A gate drive needs 4,000 covers a year for the rear of its gearbox, each of which also guides the hand screw that frees the gate. Take the housing's rear face as zero and outward as positive. The housing has a 47 mm bore and four M4 threads on a 43 mm square. In the bore, a ball bearing's outer ring ends at −5 mm, with a 0.2 mm shim behind it, and needs 0.1 mm of end float; it pushes outward with up to 300 N. The hand screw has an M8 × 1.25 thread and a 10 mm shank. Its head starts 30.5 mm out and must stop after 7.5 mm of travel; the thread takes 1,030 N outward. A 10 mm washer and a nut on the screw's inner end need room inside. Rain must stay out along the screw and at the bore.

The cover is a bearing stop, a nut and a seal in one piece. I die-cast it in A380, then turn the spigot and the screw's bore and tap the thread.

The spigot is 46.95 mm across and 4.7 mm long: 5 less the 0.2 mm shim and 0.1 mm of float. It is hollow to 39 mm, so it presses only on the outer ring and leaves room for washer and nut.

The M8 thread is 8 mm long. Even with only 5 mm of it engaged, about 94 mm² of thread shears under 1,030 N, or 11 MPa. Beyond it, a 10 mm bore guides the shank out to a nose at 23 mm. The screw's head meets that nose after 30.5 − 23 = 7.5 mm, which makes the stop. A groove 2.5 mm below the nose holds a 10 × 1.5 mm O-ring on the shank, and another on the spigot seals the housing. The flange is 70 mm across and 4 mm thick.

The part in build123d (millimetres):

```python
"""Rear cover."""

from functools import cache
from build123d import *

B6005 = (25, 47, 12, 32)
OUTPUT_SHIM = (37, 46.9, 0.2)  # DIN 988 37 x 47
RING_GROOVE_W, RING_GROOVE_DEPTH, RING_AT = 2.15, 1.2, -2.2
CLEAR = {4: 4.5, 5: 5.5}
LEAD_IN = 0.5
PLAY = 0.05  # off the shaft, in spigots and sliding seats
STOCK = 0.4
CAST_R, CORNER_R = 1, 0.6  # cast radii: on the outward side, and at the spigot's root and the room's floor
WALL_Y = 33
REAR_SCREW, REAR_SCREW_PITCH = (4, 12), 43
REAR_BEARING = 16
END_FLOAT = 0.1
SHAFT_REAR = REAR_BEARING + B6005[2]
REAR_COVER_D, REAR_COVER_T, REAR_ROOM_D = 70, 4, 39
REAR_FLOOR, REAR_DOME, REAR_NOSE, REAR_NOSE_D = 36, 40, 56, 18
KNOB_THREAD = 8
KNOB_CORE_D = 6.8
KNOB_NUT_L = 8
KNOB_SHANK_D = 10
UP = (Align.CENTER, Align.CENTER, Align.MIN)


def corners(pitch, x=0, y=0):
    """The four points of a rectangular hole pattern."""
    return [(x + i * pitch[0] / 2, y + j * pitch[1] / 2) for i, j in ((1, 1), (-1, 1), (-1, -1), (1, -1))]


def turned(outline):
    """The solid of revolution about z of an outline of (radius, z); a third number rounds that corner."""
    with BuildPart(mode=Mode.PRIVATE) as body:
        with BuildSketch(Plane.XZ) as section:
            Polygon(*[point[:2] for point in outline], align=None)
            for r, z, radius in (point for point in outline if len(point) > 2):
                fillet(section.vertices().sort_by_distance((r, z, 0))[0], radius)
        revolve(axis=Axis.Z)
    return body.part


def spigot_cut(d, length, reach):
    """What the lathe takes from the underside of the cover to leave its spigot, with the O-ring's groove."""
    r, root, z0, z1 = d / 2, d / 2 - RING_GROOVE_DEPTH, RING_AT - RING_GROOVE_W / 2, RING_AT + RING_GROOVE_W / 2
    return turned([(r - 5, -length), (r - 5, -length - 1), (reach, -length - 1), (reach, 0), (r, 0),
                   (r, z1), (root, z1), (root, z0), (r, z0), (r, LEAD_IN - length), (r - LEAD_IN, -length)])


REAR_SPIGOT_L = WALL_Y - SHAFT_REAR - OUTPUT_SHIM[2] - END_FLOAT
REAR_FLOOR_H, REAR_DOME_H, REAR_NOSE_H = REAR_FLOOR - WALL_Y, REAR_DOME - WALL_Y, REAR_NOSE - WALL_Y
KNOB_RING_AT, KNOB_NUT_H = REAR_NOSE_H - 2.5, REAR_FLOOR_H + KNOB_NUT_L


@cache
def rear_cover_casting():
    flange, spigot, room, nose = REAR_COVER_D / 2, B6005[1] / 2 + STOCK, REAR_ROOM_D / 2, REAR_NOSE_D / 2
    low, core, shank = -REAR_SPIGOT_L - STOCK, KNOB_CORE_D / 2 - STOCK, KNOB_SHANK_D / 2 - STOCK
    with BuildPart() as cover:
        with BuildSketch(Plane.XZ) as section:
            Polygon((core - 0.3, REAR_FLOOR_H - STOCK), (room - 0.5, REAR_FLOOR_H - STOCK), (room, low), (spigot - 0.2, low), (spigot, -STOCK), (flange, -STOCK),
                    (flange - 0.2, REAR_COVER_T), (room + 5.5, REAR_COVER_T), (room + 2, REAR_DOME_H), (nose + 0.6, REAR_DOME_H), (nose, REAR_NOSE_H),
                    (shank, REAR_NOSE_H), (shank - 0.4, KNOB_NUT_H + 2), (core, KNOB_NUT_H + 0.5), align=None)
            fillet([v for v in section.vertices() if v.X > nose - 0.1 and v.Y > REAR_COVER_T - 0.1], CAST_R)
            for corner in ((spigot, -STOCK, 0), (room, REAR_FLOOR_H, 0)):
                fillet(section.vertices().sort_by_distance(corner)[0], CORNER_R)
        revolve(axis=Axis.Z)
    return cover.part


nut, shank, groove = KNOB_THREAD / 2, KNOB_SHANK_D / 2, KNOB_SHANK_D / 2 + RING_GROOVE_DEPTH
z0, z1 = KNOB_RING_AT - RING_GROOVE_W / 2, KNOB_RING_AT + RING_GROOVE_W / 2
with BuildPart() as cover:
    add(rear_cover_casting())
    add(spigot_cut(B6005[1] - PLAY, REAR_SPIGOT_L, REAR_COVER_D), mode=Mode.SUBTRACT)
    add(turned([(0, 0), (REAR_ROOM_D / 2 - 2, 0), (REAR_ROOM_D / 2 - 2, REAR_FLOOR_H), (nut, REAR_FLOOR_H), (nut, KNOB_NUT_H), (shank, KNOB_NUT_H),
                (shank, z0), (groove, z0), (groove, z1), (shank, z1), (shank, REAR_NOSE_H - LEAD_IN), (shank + LEAD_IN, REAR_NOSE_H), (0, REAR_NOSE_H)]), mode=Mode.SUBTRACT)
    with Locations(*corners((REAR_SCREW_PITCH, REAR_SCREW_PITCH))):
        Cylinder(CLEAR[REAR_SCREW[0]] / 2, REAR_COVER_T + 1, align=UP, mode=Mode.SUBTRACT)

result = cover.part
```
